In the wrist of a robot arm, this gear passes the drive of the bending axis from a cross shaft to an idler with 40 teeth of module 2 and a face 16 mm wide, whose axis lies 80 mm away. Taking the idler's inner face as zero, the shaft is 30.015 mm thick, ends at 16 mm and carries a round-ended 6 × 6 mm key from −1 to 13 mm that stands 2.5 mm proud. The gear turns both ways in oil at up to 960 rpm with peaks of 64 Nm, must add no more than 0.04 mm of backlash, and is needed 400 times a year.

An 80 mm centre distance and a 40-tooth idler of module 2 leave one answer for the teeth: another 40, on an 80 mm pitch circle. The width is mine to choose, and I match the idler's 16 mm, which also brings the gear flush with the shaft's end.

At the peak the teeth carry 64 Nm / 0.04 m = 1.6 kN. By Lewis that bends them to 1,600 / (16 × 2 × 0.39) = 128 MPa, modest for 42CrMo4. The key sees 4.3 kN on about 8 × 2.5 mm, or 213 MPa if it works alone.

It doesn't, because the bore is 29.975 mm, an interference of 0.04 mm. That takes the play out of the keyway when the drive reverses and holds the gear along the shaft without a nut.

The blank is a plain disc with no hub, so it is quickly turned. The teeth are hobbed to finished size and thinned by 0.04 mm, the whole backlash allowance.

CAD program (CadQuery, mm):

```python
"""Cheek pinion."""

import math
import cadquery as cq


def polar(r, angle):
    return r * math.cos(math.radians(angle)), r * math.sin(math.radians(angle))


module, teeth, width, bore = 2, 40, 16, 30
lead_in = 0.5
tight, snug = 0.04, 0.015  # interference of a press fit, and of a ball bearing's ring
press = tight - snug  # taken off the bore
close_mesh = 0.02  # taken off the teeth of the arm's gears, in modules
backlash = round(close_mesh * module, 2)
key_width, key_height, key_depth = 6, 6, 3.5  # a lighter key than DIN 6885 gives a 30 shaft
keyway_top = bore / 2 - key_depth + key_height + 0.3


def flank(module, teeth, backlash, steps=4):
    """One flank of a 20 degree involute tooth from root to tip: (radius, degrees from the tooth's middle)."""
    r, pressure = module * teeth / 2, math.radians(20)
    base, root = r * math.cos(pressure), r - 1.25 * module
    involute = lambda angle: math.tan(angle) - angle
    half = (math.pi * module / 2 - backlash) / (2 * r) + involute(pressure)
    first = max(base, root)
    radii = [first + (r + module - first) * k / (steps - 1) for k in range(steps)]
    return [(root, math.degrees(half))] * (root < base) + [(q, math.degrees(half - involute(math.acos(base / q)))) for q in radii]


def gear_outline():
    """A tooth stands on +x."""
    root, base, middle, tip = flank(module, teeth, backlash, 3)
    step = 360 / teeth
    outline = cq.Workplane("XY").moveTo(*polar(root[0], -root[1]))
    for k in range(teeth):
        at = lambda point, side: polar(point[0], k * step + side * point[1])
        if k:
            outline = outline.lineTo(*at(root, -1))
        outline = (
            outline.lineTo(*at(base, -1))
            .threePointArc(at(middle, -1), at(tip, -1))
            .threePointArc(at(tip, 0), at(tip, 1))
            .threePointArc(at(middle, 1), at(base, 1))
            .lineTo(*at(root, 1))
        )
    return outline.close()


r = (bore - press) / 2
bore_cut = (
    cq.Workplane("XZ")
    .polyline([(0, 0), (0, width), (r + lead_in, width), (r, width - lead_in), (r, lead_in), (r + lead_in, 0)])
    .close()
    .revolve(360, (0, 0), (0, 1))
)
keyway = cq.Workplane("XY").box(keyway_top, key_width, width, centered=(False, True, False))

result = gear_outline().extrude(width).cut(bore_cut).cut(keyway)
```
